Each end of a servo rotor needs metal that can be drilled away to balance it.

- Datum: the shaft's axis.
- Shaft seat: 45.08 across. It runs 3.5 mm past the rear end of the core; at the front a 50 mm collar stands 2.5 mm ahead of the core.
- Core: 105 across, with five 6 mm stacking holes at a radius of 34 that should be covered.
- Magnets sit on the core's outside; their field must not be drawn off at the ends.
- Rotor: 7.4 kg, up to 3000 rpm.
- The part must not move on the shaft in service.
- 20,000 a year.

Carbon steel would offer the magnets' end field a path, so I take austenitic stainless, 304. A flat ring can be blanked from strip. Blanking alone doesn't hold a shrink fit, so the bore is turned afterwards to 45 mm, 0.08 under the seat.

At 2.5 mm thick it just fills the space between collar and core in front, and stays on the seat behind. The 78 mm outside covers the stacking holes, which reach a radius of 37, and keeps well inside the magnets.

A 6 mm spot sunk 2 mm deep with a flat-ended cutter removes about 0.45 g. At a radius of 33 that corrects 15 g mm. An ordinary drill won't do: its point is 1.8 mm long, so 2 mm deep at the tip it removes only 0.18 g, and 2 mm deep at full width it goes through the ring. Grade G2.5 at 3000 rpm allows this rotor about 59 g mm in all, so single spots are fine enough steps.

A 0.6 chamfer on one edge of the bore leads the ring onto the shaft.

The model, in CadQuery:

```python
"""Balance ring."""

import cadquery as cq

CORE_BORE = 45
RING_D, RING_T, RING_LEAD = 78, 2.5, 0.6  # balance rings, spot drilled as each rotor needs

result = (
    cq.Workplane("XY")
    .circle(RING_D / 2)
    .circle(CORE_BORE / 2)
    .extrude(RING_T)
    .faces("<Z")
    .edges(cq.selectors.RadiusNthSelector(0))
    .chamfer(RING_LEAD)
)
```
